A stepper motor and the position sensor that is geared to it must be held parallel on an earthed wall and tied to a carrier overhead; 800 a year. Take the motor axis and the wall's rear face as datum. The motor is NEMA 17 (22 mm pilot, M3 on a 31 mm square), its face level with the wall's rear face; the sensor's 9.5 mm bush is 35 mm below the axis. Both reach forward through a window in the wall, 45 mm wide, from 49 mm below to 29 mm above the axis, which this part should close against RF. M3 screws come through the wall 28.5 mm either side, 40 mm below and 15 mm above. The carrier, 70 mm wide, has its underside 45.1 mm above the axis and M3 threads 22.5 mm either side, 45.5 mm behind the wall. Loads are 0.4 N m of motor torque and 10 N down from the carrier.

One bent sheet does it: an upright plate on the wall and a flange under the carrier. Both shaft positions are cut in the same flat plate, so the 35 mm gear centre does not depend on the bend.

I use 1.9 mm aluminium 5052-H32. The carrier's 10 N at 45.5 mm gives 0.46 N m. At the row of screw holes 15 mm above the motor's axis, 55 mm of sheet is left, so the stress is about 14 MPa. Thickness is no concern.

- The plate is 70 mm wide and 100 mm high. It overlaps the window by 12.5 mm at each side and 6 mm below.
- The pilot hole is 22.2 mm and centres the motor. The sensor's hole is 9.7 mm.
- Clinched nuts take the wall's screws, since nobody can hold a nut there.
- The flange is 53 mm deep, which leaves 7.5 mm behind its screws.

The part in FreeCAD (millimetres):

```python
"""Motor bracket.

The origin is on the motor axis, at the plate's rear face; y points up and z forward.
The wall's rear face is at z = T.
"""

import math

import FreeCAD as App
import Part
from FreeCAD import Vector

H = 200
T = 1.9  # all aluminium sheet, and its inside bend radius
EDGE = 7.5
PARTITION = 87.5  # its RF side
CLEAR = {2.5: 2.9, 3: 3.4, 4: 4.5, 5: 5.5, 6: 6.6}
CLINCH = {3: (4.2, 6.3, 1.5), 6: (8.7, 11, 4)}  # self-clinching nuts: shank, body, height
FOOT_X = (-22.5, 22.5)
FOOT_Y = 133
CARRIER_W = 70
CARRIER_T = 8
CARRIER_Z = H - T - CARRIER_T
AXIS_Z, BRACKET_Z, BRACKET_X, BRACKET_ROWS = 145, 90, (-28.5, 28.5), (105, 160)
MOTOR_PILOT = 22
MOTOR_HOLES = 31
POT_BUSH = 9.5
MODULE = 1
PINION_TEETH = 30
WHEEL_TEETH = 40
POT_Z = AXIS_Z - MODULE * (PINION_TEETH + WHEEL_TEETH) / 2


def disc(d, x, y, z=0, way=Vector(0, 0, 1)):
    return Part.makeCylinder(d / 2, T, Vector(x, y, z), way)


top = CARRIER_Z - AXIS_Z
bottom = BRACKET_Z - AXIS_Z
flange_end = T + PARTITION - FOOT_Y - EDGE
bend_y, bend_z = top - 2 * T, -T  # centre of the bend


def point(y, z):
    return Vector(-CARRIER_W / 2, y, z)


def bend(radius):
    middle = radius * math.sqrt(0.5)
    return Part.Arc(
        point(bend_y, bend_z + radius),
        point(bend_y + middle, bend_z + middle),
        point(bend_y + radius, bend_z),
    ).toShape()


# Section of the sheet and its flange, extruded across the width
section = Part.Wire([
    Part.makeLine(point(bend_y, 0), point(bottom, 0)),
    Part.makeLine(point(bottom, 0), point(bottom, T)),
    Part.makeLine(point(bottom, T), point(bend_y, T)),
    bend(2 * T),
    Part.makeLine(point(top, bend_z), point(top, flange_end)),
    Part.makeLine(point(top, flange_end), point(top - T, flange_end)),
    Part.makeLine(point(top - T, flange_end), point(top - T, bend_z)),
    bend(T),
])
part = Part.Face(section).extrude(Vector(CARRIER_W, 0, 0))

holes = [disc(MOTOR_PILOT + 0.2, 0, 0)]  # NEMA 17 seat
for x in (-MOTOR_HOLES / 2, MOTOR_HOLES / 2):
    for y in (-MOTOR_HOLES / 2, MOTOR_HOLES / 2):
        holes.append(disc(CLEAR[3], x, y))
holes.append(disc(POT_BUSH + 0.2, 0, POT_Z - AXIS_Z))
for x in BRACKET_X:
    for z in BRACKET_ROWS:
        holes.append(disc(CLINCH[3][0], x, z - AXIS_Z))
for x in FOOT_X:
    holes.append(disc(CLEAR[3], x, top - T, PARTITION + T - FOOT_Y, Vector(0, 1, 0)))

result = part.cut(holes)
Part.show(result)
```
